Design the bracket that carries a 1.5 kg robot head on its neck and lets it nod from 3 degrees down to 27 degrees up; 35,000 a year. It is clamped by a nut on the shoulder of a 25 mm sleeve with flats 22 mm apart, and from that shoulder the tilt axis lies 111.5 mm up, with 5 mm pivot studs, while the head's two cheeks stand 38 mm to each side. A worm gearmotor with four M3 threads on 18 x 33 mm has its shaft 31.5 mm above the tilt axis, with a 12.5 mm pinion hub on it, and the right cheek has a window 36 mm from the axis whose sides must end the travel under a hand's 3.7 N m. Up to 50 mm above the shoulder everything stays inside a cup 72 mm across, and the head's cables pass through and need tying.

Both pivots must stay in line, so one U of 3 mm steel sheet carries them, and both arms are bent at one station. Two separate brackets would add their errors.

The arms stand 50 mm apart over their outer faces and are 44 mm wide. The corners then lie 33 mm from the neck's axis, inside the cup's 36 mm. The floor has a hole with two flats, so the sleeve turns the head without relying on the nut's grip.

The left arm runs up to 159 mm and takes the motor on its inner face, with a 13.5 mm hole for the pinion's hub. The right arm ends in a 9 mm wide tongue, bent outward through the cheek's window as the stop. Its edge takes 3.7 N m/36 mm = 103 N, 15.25 mm out from the middle of the arm's sheet. Where the tongue bends into the arm, this twists its 9 x 3 mm section with 1.57 N m: about 73 MPa in shear, equal to 126 MPa in tension. The softest galvanised sheet may yield at 120 MPa, and common DX51D has no guaranteed yield, so the tongue could stay twisted: the sheet must be ordered with a guaranteed yield of 220 MPa (S220GD). Two 5 mm holes in the same arm take a tie round the cables.

CAD program (CadQuery, mm):

```python
"""Yoke. The left arm carries the tilt motor. The right one ends in the tongue that stops the head, and has two holes for a tie round the loom."""

import math
import cadquery as cq

TILT_Z = 800
NECK_Z = 686
WORM_HOLES = [(x, y) for x in (-9, 9) for y in (9, -24)]  # the standard 46 x 32 worm gearmotor face, 18 x 33
MODULE, PINION_TEETH, TILT_TEETH = 1, 18, 45
PINION_HUB_D = 12.5
TILT_MESH = MODULE * (PINION_TEETH + TILT_TEETH) / 2
TILT_RANGE = (-3, 27)
SLEEVE_D = 25
SLEEVE_FLATS = 22
YOKE_T, YOKE_X, YOKE_W = 3, 22, 44
NECK_FLOOR = 2.5
YOKE_Z = NECK_Z + NECK_FLOOR
CHASSIS_T = 1.5
CHEEK_X = 38
TONGUE_R = 36
TONGUE_W = 9


def flatted(d, across, length):
    """A round with two flats."""
    return cq.Workplane("XY").circle(d / 2).extrude(length).intersect(cq.Workplane("XY").box(across, 2 * d, 3 * length))


TILT_MIDDLE = math.radians(sum(TILT_RANGE) / 2)  # from the pivot to the yoke's tongue; the head goes on along it

axis, t = TILT_Z - YOKE_Z, YOKE_T
tongue_y, tongue_z = TONGUE_R * math.sin(TILT_MIDDLE), TONGUE_R * math.cos(TILT_MIDDLE)
right_top = axis + TILT_MESH + 16
left_top = axis + tongue_z - 1.5 * t
outer = YOKE_X + t

# the floor and both arms
yoke = (
    cq.Workplane("XZ")
    .polyline([
        (-outer, 0), (outer, 0), (outer, right_top), (YOKE_X, right_top),
        (YOKE_X, t), (-YOKE_X, t), (-YOKE_X, left_top), (-outer, left_top),
    ])
    .close()
    .extrude(YOKE_W / 2, both=True)
)
yoke = yoke.edges(cq.selectors.BoxSelector((-outer + 1, -1, t - 1), (outer - 1, 1, t + 1))).fillet(t)
yoke = yoke.faces("<Z").edges("|Y").fillet(2 * t)
yoke = yoke.edges("|X").edges("<X or >X").fillet(7)
yoke = yoke.cut(flatted(SLEEVE_D + 0.15, SLEEVE_FLATS + 0.15, t))

# the tongue, bent outwards from the top of its arm
reach = CHEEK_X + CHASSIS_T + 2 - YOKE_X
c = math.sqrt(0.5)
tongue = (
    cq.Workplane("XZ", origin=(-YOKE_X, tongue_y, axis + tongue_z + t / 2))
    .moveTo(0, -2 * t)
    .threePointArc((2 * t * (c - 1), 2 * t * (c - 1)), (-2 * t, 0))
    .lineTo(-reach, 0)
    .lineTo(-reach, -t)
    .lineTo(-2 * t, -t)
    .threePointArc((t * (c - 2), t * (c - 2)), (-t, -2 * t))
    .close()
    .extrude(TONGUE_W / 2, both=True)
    .edges("|Z and <X")
    .fillet(1)
)
yoke = yoke.union(tongue)

pivot = cq.Workplane("YZ", origin=(0, 0, axis)).circle(5 / 2).extrude(2 * YOKE_X, both=True)
motor = cq.Workplane("YZ", origin=(YOKE_X, 0, axis + TILT_MESH))
hub = motor.circle((PINION_HUB_D + 1) / 2).extrude(4, both=True)
screws = motor.pushPoints(WORM_HOLES).circle(3.4 / 2).extrude(4, both=True)
ties = cq.Workplane("YZ", origin=(-YOKE_X, 0, 58)).pushPoints([(-10, 0), (10, 0)]).circle(5 / 2).extrude(4, both=True)

result = yoke.cut(pivot).cut(hub).cut(screws).cut(ties)
```
